A washing drone has a plastic hood over its electronics. A camera panel looks out through a window in the hood's front wall, and spray must not enter round it.

1. Close the gap between panel and window at both sides and above. Datum: the middle of the panel, level with the hood's rim.
2. The panel is 93 mm wide and stands 38.8 mm above the datum, with square upper corners.
3. The window is 42 mm high. It is about 101 mm wide at the foot and 99 mm at the top.
4. The hood's wall is 1.6 mm thick and leans back 3 degrees with the panel.
5. A flat foam strip already seals under the rim; meet it at the datum.
6. The hood is lowered on by hand and comes off for service.
7. 120 a year.

The gap is 3.2 mm above the panel. At the sides it narrows from about 4 mm at the foot to 3 mm at the top. It has to be filled by something soft enough for a thin plastic hood to press down by hand, so this is foam.

I make it one arch, because separate strips would leave a joint at each upper corner. It is laser-cut from 6 mm sheet, which needs no tool. The 6 mm lie along the line of sight and cover the 1.6 mm wall with room for misplacement.

The inside follows the panel: 93 × 38.8 mm. That gives it no grip of its own, so it is glued to the panel and stays there when the hood comes off. The band above is 4.5 mm high, so the window squeezes it by 1.3 mm, a little under a third. The legs taper from 5.5 mm at the foot to 4 mm at the top, as the gap does, and are squeezed by about a fifth to a quarter. Their flat feet stand on the rim's strip.

CAD program (CadQuery, mm):

```python
"""Nose seal, drawn lying flat from the datum: y points up the panel, z along the line of sight."""

import cadquery as cq

ARCH_T = 6
ARCH_W = 4.5
ARCH_GAP = 3.2
NOSE_W = 93
NOSE_H = 42

width = NOSE_W
height = NOSE_H - ARCH_GAP
flank = [(52, 0), (50.5, NOSE_H - ARCH_GAP + ARCH_W)]

right = [(width / 2, height), (width / 2, 0), *flank]
result = (
    cq.Workplane("XY")
    .polyline(right + [(-x, y) for x, y in right[::-1]])
    .close()
    .extrude(ARCH_T)
)
```
